A line-following robot car carries its steering servo in a 25 mm wide channel that reaches forward from the deck. This spacer joins the two and holds the channel's underside 14 mm above the deck. Measured from the spacer's centre, deck and channel both have four M3 holes at ±5 mm lengthwise and crosswise, and two 2.5 mm dowels on the centre line at ±6 mm lengthwise. The dowels are pressed into the channel. The steering pivot is 66 mm ahead; a knock lifts there with 24 N, and the stalled servo twists the joint with 1 N m. The deck is only about 28 mm wide at the spacer's front. One is made a year.

The spacer works in compression under its bolts, so a plain block will do. Polycarbonate weighs about 5 g here; aluminium would weigh more than twice that.

The block is 18 × 18 × 14 mm with 2 mm corners. It stays inside both the channel and the narrow deck, and gives the bolts a base against tipping. The 24 N knock makes 24 × 75 = 1,800 N mm about the rear edge. Two front bolts, 14 mm from that edge, see under 65 N each, which is little for M3.

The twist goes to the dowels: 1 N m over 12 mm is 83 N each, or about 17 MPa on the 2 mm they reach into the deck. Their holes are 2.53 mm, a slip fit, so the channel can be lifted off. The four bolt holes are 3.4 mm and only clamp. Everything runs straight through, and two set-ups on the mill finish it.

CAD program (CadQuery, mm):

```python
"""Riser."""

import cadquery as cq

SIDES = (-1, 1)  # either way from the centre, lengthwise (x) or crosswise (y)
M3_CLEAR = 3.4
DOWEL_D = 2.5
DOWEL_SLIP = 0.03
RISER_L = 18
RISER_W = 18
RISER_H = 14
RISER_HOLES = [(a * 5, b * 5) for a in SIDES for b in SIDES]
RISER_DOWEL_HOLES = [(a * 6, 0) for a in SIDES]

result = (
    cq.Workplane("XY")
    .box(RISER_L, RISER_W, RISER_H, centered=(True, True, False))
    .edges("|Z")
    .fillet(2)
    .faces(">Z")
    .workplane(origin=(0, 0, RISER_H))
    .pushPoints(RISER_HOLES)
    .hole(M3_CLEAR)
    .faces(">Z")
    .workplane(origin=(0, 0, RISER_H))
    .pushPoints(RISER_DOWEL_HOLES)
    .hole(DOWEL_D + DOWEL_SLIP)
)
```
